Design the mount for an inclinometer that measures the sideways tilt of a rail trolley, in steps of 0.001°.

Datum: the rear face of a vertical cross plate, at the lower of two screws.
- Cross plate: two M5 screws come through it from the front, at heights 0 and 30 mm, and enter the part in its mid-plane.
- Inclinometer: Ø45, 88 mm long, 300 g, lying across the trolley. Its axis is 35 mm behind the plate and 110 mm below the datum. Its end face has two M5 threads, 12 mm above and below the axis.
- Room: a swinging beam passes above; stay below height 40.
- A constant tilt error can be zeroed. A changing one can't, so the mount must be stiff and must not creep.
- Outdoors, with shocks from rail joints.
- Six a year.

Creep rules out a plastic mount, so this is a flat plate of 6061-T6, laser cut, with the instrument on its side. It stands edge-on to the cross plate and is screwed through that edge, which avoids a bend.

The edge screws ask for thickness. At 8 mm, an M5 thread has 1.5 mm of metal on each side. That is narrow, so the threads are made 14 deep.

The instrument's weight acts 48 mm from the plate's mid-plane and bends the plate by 0.14 N·m. Over 110 mm of a neck at least 25 × 8 mm, that tilts the instrument by about 0.01°. At rest on level track the tilt is constant and is zeroed in calibration. On a cant of 6° the weight also pulls sideways with 0.3 N, which bends the neck by about 0.0015° more. That part grows in step with the cant, so a second calibration point at a known tilt takes it out. Each 1 g of shock swings the instrument by another 0.01°, ten of its steps, so readings must be averaged over the rail joints.

The top ends 7 above the upper screw, at height 37, under the beam. Two Ø6 holes for the instrument's M5 screws leave a little play for turning it upright about its own axis, by 2° each way. Its sideways tilt is set by the plate's face, and is zeroed in calibration.

CAD program (build123d, mm):

```python
"""Level bracket, drawn in the trolley's measures: x runs rearward and y up, and the brief's datum lies at x = -750, y = 368."""

import math
from collections import namedtuple
from build123d import *

HITCH_Y = -758
HITCH_T = 8
TIE_BAR = (170, 379.5)
P = 45
BRACKET_T = 8
LEVEL_AT = (-715, 258)
LEVEL_SCREWS, LEVEL_BRACKET_SCREWS = (12, -12), (368, 398)  # the instrument's screws, from its axis, and the heights of the cross plate's screws
PITCH = {3: 0.5, 4: 0.7, 5: 0.8, 6: 1, 8: 1.25, 10: 1.5, 12: 1.75}
EAST = (1, 0, 0)
UP = (0, 0, 1)
Drilled = namedtuple("Drilled", "at along d depth tap tap_depth pitch countersink ream", defaults=[None] * 5)


def spot(at, up=UP, x=None):
    return Plane(origin=at, x_dir=x, z_dir=up).location


def tapped(size, thread, along, spots):
    """Blind threads; the drill goes three pitches deeper."""
    return [Drilled(at, along, round(size - PITCH[size], 1), math.ceil(thread + 3 * PITCH[size]), size, thread) for at in spots]


def drill(holes):
    """Cuts the holes of a table from the piece that is being built."""
    cutters = []
    for h in holes:
        r = (h.ream or h.d) / 2
        mouth = [(h.tap / 2, 0), (h.tap / 2, h.tap_depth), (r, h.tap_depth)] if h.tap else [(h.countersink / 2, 0), (r, h.countersink / 2 - r)] if h.countersink else [(r, 0)]
        cutters.append(spot(h.at, h.along) * turned([(0, 0), *mouth, (r, h.depth), (0, h.depth + 0.6 * r)]))
    add(cutters, mode=Mode.SUBTRACT)


def pierce(d, spots):
    """Round holes in the sketch that is being drawn."""
    with Locations(*spots):
        Circle(d / 2, mode=Mode.SUBTRACT)


def rounded(corners, radius):
    with BuildSketch() as outline:
        Polygon(*corners, align=None)
        fillet(outline.vertices(), radius)
    return outline.sketch.face() if outline.sketch.face().normal_at().Z > 0 else -outline.sketch.face()


def turned(section):
    """A solid of revolution about z, from (radius, z) corners."""
    with BuildPart() as body:
        with BuildSketch(Plane.XZ):
            Polygon(*section, align=None)
        revolve(axis=Axis.Z)
    return body.part


LEVEL_BRACKET_HOLES = tapped(5, 14, EAST, [(HITCH_Y + HITCH_T, z, BRACKET_T / 2) for z in LEVEL_BRACKET_SCREWS])

(y, z), front, top = LEVEL_AT, HITCH_Y + HITCH_T, LEVEL_BRACKET_SCREWS[1] + 7
with BuildPart() as bracket:
    with BuildSketch():
        add(rounded([(front, top), (front, TIE_BAR[1] - P / 2), (y - 23, z - 23), (y + 23, z - 23), (y + 23, z + 15), (front + 26, top - 55), (front + 26, top)], 3))
        pierce(6, [(y, z + v) for v in LEVEL_SCREWS])
    extrude(amount=BRACKET_T)
    drill(LEVEL_BRACKET_HOLES)

result = bracket.part
```
